Please design the closing half of a suction tool's round housing, 63 mm long and 24.5 mm across. Origin on the axis at the arm end, x toward the cup; this half lies at negative z, with the seam at z 0.

The fixed half has four bosses at x 20 and 52, y ±8. Their spigots, 4.3 mm across, stand 1 mm past the seam and are cored for ST2.2 × 9.5 screws with 4.2 mm heads. The screws go in from this side and should reach z 5.5.

A hexagonal brass stem, 8 across flats, lies on the axis from x 49.9 to 60.9, one flat facing −z. It must not turn or move back; fitting the cup pushes it with 50 N, half of it on this part. Its 6 mm neck leaves through the end. Beside it, on the seam at y 8.5, the two halves share a 2.4 mm vent. At the arm end two 4.8 mm snap pins may enter on the seam at y ±4; their collars sink 0.8 mm into recesses 6.2 mm across, and their lips open 7.1 mm in. We build 2,000 tools a year.

This half has three jobs: close the seam, carry the screw heads and hold the stem.

A 9.5 mm screw that ends at z 5.5 has its head seat at z −4. The recesses, about 4.7 mm across, run from the outside to that seat, inside bosses that join the wall. On the seam side each boss has a socket 4.5 mm across and 1.1 mm deep, which takes the 1 mm spigot with a little room.

A rib under the stem ends at z −4.15, 0.15 mm from the hexagon's flat, so the stem can rock a little but not turn round. Behind the stem a bulkhead, 1.6 mm thick, takes 25 N. A second one near the arm end carries the pins' tips, and its far face is 7.1 mm in, where the lips snap out.

Moulded ABS gives all this in one piece. The walls are 1.8 mm, the parting is at the seam, and pins in the cavity form the recesses, so no side cores are needed.

The model, in CadQuery:

```python
"""Tool front."""

import math
import cadquery as cq

PIN_D, PIN_PITCH, PIN_LAND, PIN_RELIEF_D, PIN_COLLAR = 4.8, 8, 6.3, 6.2, 0.8  # toy-brick (Technic) pins: the collar sinks in ahead of the land, the lip snaps out behind it
SCREW_CLEAR = 2.5
HEAD_CLEAR = 4.7
BOSS_D = 4.5
RIB_T = 1.4
TOOL_L = 63
TOOL_R = 12.25
TOOL_WALL = 1.8
TOOL_SCREWS = [(x, y) for x in (20, 52) for y in (-8, 8)]
TOOL_SEAT = 4
TOOL_SPIGOT_H = 1
TOOL_VENT_Y = 8.5
STEM_HEX = 8
STEM_HEX_L = 11
STEM_D = 6
STEM_PLAY, SHELF_T = 0.3, 1.6
STEM_X = TOOL_L - TOOL_WALL - STEM_HEX_L - STEM_PLAY


def lean(height, draft):
    return abs(height) * math.tan(math.radians(draft))


def row(count, pitch):
    return [(k - (count - 1) / 2) * pitch for k in range(count)]


def drafted(length, width, start, end, draft, at=(0, 0)):
    """A block that has its size at the height start and narrows toward end."""
    less = 2 * lean(end - start, draft)
    return (
        cq.Workplane("XY", origin=(*at, start))
        .rect(length, width)
        .workplane(offset=end - start)
        .rect(length - less, width - less)
        .loft(ruled=True)
    )


def turned(*profile):
    """A body of revolution about z from (radius, z) points."""
    return cq.Workplane("XZ").polyline(profile).close().revolve(360, (0, 0, 0), (0, 1, 0))


def peg(d, start, end, draft=0.5):
    """A round boss or core that has its size at the height start and narrows toward end."""
    return turned((0, start), (d / 2, start), (d / 2 - lean(end - start, draft), end), (0, end))


def tool_barrel(side, inset):
    """Half of the barrel, or of the room in it."""
    barrel = cq.Workplane("YZ", origin=(inset, 0, 0)).circle(TOOL_R - inset).extrude(TOOL_L - 2 * inset)
    if not inset:
        barrel = barrel.edges("%CIRCLE").fillet(0.7)
    return barrel.intersect(drafted(TOOL_L - 2 * inset, 3 * TOOL_R, 0, side * (TOOL_R + 1), 0.55, (TOOL_L / 2, 0)))


def tool_end_holes():
    """At the cup's end the stem's way through the wall, and a vent beside it; at the other end two holes for toy-brick pins."""
    holes = cq.Workplane("XY")
    for y, d in ((0, STEM_D + STEM_PLAY), (TOOL_VENT_Y, 2.4)):
        holes = holes.add(
            cq.Workplane("YZ", origin=(TOOL_L - TOOL_WALL - 0.3, y, 0)).circle(d / 2).extrude(TOOL_WALL + 0.6)
        )
    collar, through = PIN_RELIEF_D / 2, PIN_COLLAR + PIN_LAND + 0.3
    for y in row(2, PIN_PITCH):  # they hold the tool in line with an arm's flange that faces down; outside the shell their core ends in a cone
        holes = holes.add(
            turned((0, -collar), (collar, -0.3), (collar, PIN_COLLAR), (PIN_D / 2, PIN_COLLAR), (PIN_D / 2, through), (0, through))
            .rotate((0, 0, 0), (0, 1, 0), 90)
            .translate((0, y, 0))
        )
    return holes


def tool_shelf(side):
    """Half of the bulkhead that takes the stem's thrust."""
    return drafted(SHELF_T, 2 * TOOL_R, side * TOOL_R, 0, 0.55, (STEM_X - SHELF_T / 2 + lean(TOOL_R - STEM_HEX / 2, 0.55), 0))


def tool_pin_wall(side):
    """Half of the bulkhead that carries the tips of the pins in the tool's end; their lips snap out behind it."""
    return drafted(RIB_T, 2 * TOOL_R, side * TOOL_R, 0, 0.55, (PIN_COLLAR + PIN_LAND - RIB_T / 2 + lean(TOOL_R - PIN_D / 2, 0.55), 0))


inside = (
    tool_shelf(-1)
    .union(tool_pin_wall(-1))
    .union(drafted(STEM_HEX_L + 2, RIB_T, -TOOL_R, -(STEM_HEX + STEM_PLAY) / 2, 0.55, (STEM_X + STEM_HEX_L / 2, 0)))  # keeps the stem from turning
)
for x, y in TOOL_SCREWS:
    inside = inside.union(peg(HEAD_CLEAR + 2.1, -TOOL_R, 0).translate((x, y, 0)))
inside = inside.intersect(tool_barrel(-1, TOOL_WALL / 2))

shell = tool_barrel(-1, 0).cut(tool_barrel(-1, TOOL_WALL)).union(inside)
for x, y in TOOL_SCREWS:
    shell = shell.cut(peg(HEAD_CLEAR, -TOOL_R, -TOOL_SEAT).translate((x, y, 0)))
    shell = shell.cut(peg(BOSS_D, 0, -TOOL_SPIGOT_H - 0.1, 2).translate((x, y, 0)))  # takes the other shell's spigot
shell = shell.cut(cq.Workplane("XY").pushPoints(TOOL_SCREWS).circle(SCREW_CLEAR / 2).extrude(-TOOL_R))
for hole in tool_end_holes().vals():
    shell = shell.cut(cq.Workplane(obj=hole))

result = shell
```
